A toy robot's axle lies in side-plate seats that are open at the bottom. Your part closes one seat, and also stops that side plate from being pulled up out of the deck.

From the axle's centre, rearward and up: the deck's underside is 8 mm up, but up to 0.2 mm lower with thick sheet. M2 screws enter the side plate at (7.9, -1) and (28.1, 0.5). A leg stud's hexagon begins 31.9 mm to the rear. The axle is 2 mm thick and turns at 90 rpm in the side plate's own seat, so don't let your part carry it in normal running. Its end sticks out past you.

You have 2.5 mm between the side plate's outer face and the crank's hub. Stay within 7 mm below the axle for ground clearance. A tug on the roof lifts the side plate with 13 N. Summer use outdoors, 6,000 a year.

Both jobs lie in one plane, so a single rail of 2 mm laser-cut acrylic does them. Even 2.2 mm sheet fits the 2.5 mm beside the crank's hub.

The top edge sits 7.7 mm above the axle, 0.3 mm under the nominal deck, which still leaves 0.1 mm under the thickest one. When the side plate is pulled up, this long edge meets the deck, and each screw passes on about 7 N.

A fork, open at the front, crosses the seat. It is 2.4 mm wide, so the 2 mm axle runs free of it and is only caught if it drops. The prong below is 4.3 mm deep.

The screws pass through 2.2 mm holes, each in a lug reaching 5.5 mm below the axle, with a shallow scoop between the lugs. The rail ends 31.1 mm behind the axle, 0.8 mm short of the leg stud.

The model, in FreeCAD:

```python
"""Axle retainer. Its fork crosses the side plate's open seat, and its top edge keeps the side plate in the lower deck.

The sketch's x runs rearward and its y up. Its origin lies on the deck's top face, 7.1 mm behind the axle's centre and 10 mm above it.
"""

import FreeCAD as App
import Part
from FreeCAD import Vector

SHEET = 2  # all plates
SHEET_TOL = 0.2  # extruded acrylic, ISO 7823-2; the gap under the deck takes the thickest sheet
SLOT_PLAY = SHEET_TOL + 0.1
M2_HOLE = 2.2
LUG_CORNER = 2
RETAINER_FRONT, RETAINER_REAR, RETAINER_Z = -12.5, 24, -15.5
SCOOP_FRONT, SCOOP_REAR, SCOOP_RAMP, SCOOP_Z = 3, 19, 3, -12  # between the lugs
RETAINER_SCREWS = [(0.8, -11), (21, -9.5)]
FORK_W, FORK_PAST = 2.4, 0.5  # the fork only keeps the axle from dropping out
MODULE = 0.5
TEETH = 18
WORM_PITCH_D = 5
MESH_ALLOWANCE = 0.1
CENTRES = (WORM_PITCH_D + MODULE * TEETH) / 2 + MESH_ALLOWANCE
AXLE = (-CENTRES, -10)

top = -SHEET - SLOT_PLAY
ends = [(RETAINER_REAR, top), (RETAINER_FRONT, top)]
lugs = [(RETAINER_FRONT, RETAINER_Z), (SCOOP_FRONT, RETAINER_Z), (SCOOP_FRONT + SCOOP_RAMP, SCOOP_Z),
        (SCOOP_REAR - SCOOP_RAMP, SCOOP_Z), (SCOOP_REAR, RETAINER_Z), (RETAINER_REAR, RETAINER_Z)]
outline = [Vector(x, y, 0) for x, y in ends + lugs]
retainer = Part.Face(Part.makePolygon(outline + outline[:1])).extrude(Vector(0, 0, SHEET))
corners = [e for e in retainer.Edges if e.BoundBox.ZLength > SHEET / 2]
retainer = retainer.makeFillet(LUG_CORNER, corners)

# the fork's slot, open at the front
slot_front = RETAINER_FRONT - FORK_W
slot_end = AXLE[0] + FORK_PAST
low, high = AXLE[1] - FORK_W / 2, AXLE[1] + FORK_W / 2
a, b = Vector(slot_front, low, 0), Vector(slot_end, low, 0)
c, d = Vector(slot_end, high, 0), Vector(slot_front, high, 0)
tip = Vector(slot_end + FORK_W / 2, AXLE[1], 0)
slot = Part.Wire([
    Part.LineSegment(a, b).toShape(),
    Part.Arc(b, tip, c).toShape(),
    Part.LineSegment(c, d).toShape(),
    Part.LineSegment(d, a).toShape(),
])
retainer = retainer.cut(Part.Face(slot).extrude(Vector(0, 0, SHEET)))

for x, y in RETAINER_SCREWS:
    retainer = retainer.cut(Part.makeCylinder(M2_HOLE / 2, SHEET, Vector(x, y, 0)))

result = retainer
Part.show(result)
```
